Design the rigid internal gear that turns a robot's next link. Zero is the output face; depths run rearward.

- Meshing part: a flexible gear of 200 teeth, sprung oval so that it meshes at two opposite places. There its tips reach radius 32.08, are 0.17 mm wide, and the flanks lean 24°. The teeth are 0.55 high and reach depth 12.4. The oval cam inside comes in nine classes, 0.003 of wave apart; each measured pair of gears takes the lowest that leaves no backlash. The ratio needs two teeth more here.
- Link: bore 88 H7, flat against the output face. Sixteen M4 bolts on a 77 mm circle, 22.5° apart, pass through.
- Bearing ring behind: face at depth 9.5, with a centring bore of 67 mm, 6 deep. It has threads for the link bolts, and four more on the same circle, 90° apart and midway between bolts, to hold the two together before the link is fitted.
- An O-ring 67 x 1 seals that joint.
- Torque: up to 369 Nm, in grease. No backlash. 10,000 a year.

Two places of mesh and 200 teeth opposite call for 202 teeth. They are broached in one straight pass through 12.5 mm of 42CrMo4, forged and toughened to about 30 HRC beforehand, so no later heat treatment distorts them.

The tooth roots lie at radius 32.16, 0.08 beyond the sprung tips, and the teeth engage 0.325 deep. At nominal size the gap fits the flexible tooth without play. Broach and hob can't hold that on every pair, so the choice of cam does: its classes span 0.024 of wave, which on flanks of 24° takes up 0.02 of gap width. Tips rounded 0.2 lead the entering teeth in under load.

The outside is 88 h7 for the link. Between tooth roots and bolt holes 4.1 mm of rim remains, and 2.6 at the counterbores. The four assembly screws sit in counterbores 7.5 across and 4.2 deep, so a 4 mm head stays below the output face with 5.3 mm of steel under it.

A spigot of 66.98, 3 long, centres the gear in the bearing ring. The O-ring groove at its root is 0.75 deep for a 1 mm cord. It starts at 67.3, so that its cutter clears the spigot's grinding stock.

The part in CadQuery (millimetres):

```python
"""Circular spline."""

from math import acos, cos, pi, radians, sin, tan
import cadquery as cq

EDGE = 0.5  # chamfer of outer edges
LEAD = 0.3  # lead-in of pilots and seats
PILOT_PLAY = 0.02  # on the diameter, off the spigot
M4 = dict(d=4, pitch=0.7, drill=3.3, clear=4.5, head=7, high=4, key=3)
FLEX_W = 9.015  # width of the ball bearing between cam and flexspline, flush with the flexspline's mouth
WAVE = 0.3  # half of FLEX_W behind its mouth, the cam springs the flexspline out and in by this much
PROUD = 0.6  # wave generator and flexspline mouth before the circular spline
SPLINE_D, SPLINE_T = 88, 9.5
OUTPUT_CIRCLE, OUTPUT_HOLES = 77, 16
FRONT_SCREWS, FRONT_SCREW_ANGLE = 4, 2.5 * 360 / OUTPUT_HOLES
FRONT_SINK_D, FRONT_SINK = 7.5, 4.2
SPIGOT_D, SPIGOT_L = 67, 3
SMALL_GROOVE_W = 1.5
SMALL_GROOVE = 0.75
SMALL_GROOVE_D = SPIGOT_D + 0.3  # the groove's inner wall: its cutter passes clear of the spigot's grinding stock
SPLINE_L = SPLINE_T + SPIGOT_L
OUTER_W = 21
OUTER_AT = 10.5
FLANGE_AT = PROUD + OUTER_AT + OUTER_W  # from the mouth
FLANGE_PILOT = 2
DIAPHRAGM_AT = FLANGE_AT - FLANGE_PILOT
FLEX_TEETH, RING_TEETH = 200, 202
MODULE, PRESSURE_ANGLE, SHIFT = 0.3, 14.5, 5.4
HOB_THIN = 0.1
TOOTH_H, ENGAGED, TIP_ROOM = 0.55, 0.325, 0.08  # flexspline tooth; depth of mesh and room over its tip, on the crest
FLANK_ANGLE = 24  # of the flexspline's working flanks as hobbed, and so of the circular spline's
RING_TIP_ROUND, RING_ROOT_ROUND = 0.2, 0.05  # the round tips clear the flexspline's root, and lead its teeth in when torque winds it up
BROACH_STOCK = 0.05  # the broach forms these tips too
MESH_AT = 6  # from the mouth
CREST = WAVE * (DIAPHRAGM_AT - MESH_AT) / (DIAPHRAGM_AT - FLEX_W / 2)  # the wave there
PITCH_R = MODULE * FLEX_TEETH / 2
FLEX_TIP_R = PITCH_R + MODULE * (SHIFT - 1.25) + TOOTH_H
RING_TIP_R = FLEX_TIP_R + CREST - ENGAGED
RING_ROOT_R = FLEX_TIP_R + CREST + TIP_ROOM
HOUSING_TURN = 45
CAM_TURN = 34.5
OUTPUT_TURN = -2
GAP_TURN = CAM_TURN - (CAM_TURN - HOUSING_TURN) * FLEX_TEETH / RING_TEETH  # of the circular spline's first gap: tooth faces gap on the long axis


def polar(r, angle):
    return r * cos(radians(angle)), r * sin(radians(angle))


def rounded(points, radii):
    """Edges of an open polyline, its inner corners rounded to these radii."""
    points = [cq.Vector(*p) for p in points]
    edges, start = [], points[0]
    for before, corner, after, radius in zip(points, points[1:], points[2:], radii):
        u, v = (before - corner).normalized(), (after - corner).normalized()
        half = u.getAngle(v) / 2
        first, last = corner + u * (radius / tan(half)), corner + v * (radius / tan(half))
        middle = corner + (u + v).normalized() * (radius / sin(half) - radius)
        edges += [cq.Edge.makeLine(start, first), cq.Edge.makeThreePointArc(first, middle, last)]
        start = last
    return edges + [cq.Edge.makeLine(start, points[-1])]


def tooth_width(r, shift=SHIFT):
    """Thickness of a flexspline tooth near its tip, at radius r."""
    alpha = radians(PRESSURE_ANGLE)
    here = acos(PITCH_R * cos(alpha) / r)
    return 2 * r * ((pi / 2 + 2 * shift * tan(alpha) + HOB_THIN / MODULE) / FLEX_TEETH + tan(alpha) - alpha - tan(here) + here)


def ring_teeth():
    """Outline of the circular spline's toothed bore: each gap fits a flexspline tooth on the crest of the wave, without play."""
    half, slope = tooth_width(FLEX_TIP_R) / 2, tan(radians(FLANK_ANGLE))
    side = [(RING_ROOT_R, half - TIP_ROOM * slope), (RING_TIP_R, half + ENGAGED * slope), polar(RING_TIP_R, 180 / RING_TEETH)]
    gap = rounded(
        [(x, -y) for x, y in reversed(side)] + side,
        [RING_TIP_ROUND, RING_ROOT_ROUND, RING_ROOT_ROUND, RING_TIP_ROUND],
    )
    turns = [GAP_TURN - OUTPUT_TURN + i * 360 / RING_TEETH for i in range(RING_TEETH)]
    return cq.Wire.assembleEdges(
        [edge.rotate(cq.Vector(0, 0, 0), cq.Vector(0, 0, 1), turn) for turn in turns for edge in gap]
    )


rim, spigot = SPLINE_D / 2, (SPIGOT_D - PILOT_PLAY) / 2
bore = RING_TIP_R - BROACH_STOCK
teeth = cq.Workplane(obj=ring_teeth()).toPending().extrude(-SPLINE_L)

# O-ring groove
groove = (
    cq.Workplane("XY", origin=(0, 0, -SPLINE_T))
    .circle(SMALL_GROOVE_D / 2 + SMALL_GROOVE_W)
    .circle(SMALL_GROOVE_D / 2)
    .extrude(SMALL_GROOVE)
)

spline = (
    cq.Workplane("XZ")
    .polyline([
        (bore + EDGE, 0),
        (bore, -EDGE),
        (bore, -SPLINE_L + LEAD),
        (bore + LEAD, -SPLINE_L),
        (spigot - LEAD, -SPLINE_L),
        (spigot, -SPLINE_L + LEAD),
        (spigot, -SPLINE_T),
        (rim - EDGE, -SPLINE_T),
        (rim, -SPLINE_T + EDGE),
        (rim, -EDGE),
        (rim - EDGE, 0),
    ])
    .close()
    .revolve(360, (0, 0, 0), (0, 1, 0))
    .cut(groove)
    .faces(">Z")
    .workplane(origin=(0, 0, 0))
    .polarArray(OUTPUT_CIRCLE / 2, 0, 360, OUTPUT_HOLES)
    .hole(M4["clear"])
    .polarArray(OUTPUT_CIRCLE / 2, FRONT_SCREW_ANGLE, 360, FRONT_SCREWS)
    .cboreHole(M4["clear"], FRONT_SINK_D, FRONT_SINK)
    .cut(teeth)
)

result = spline
```
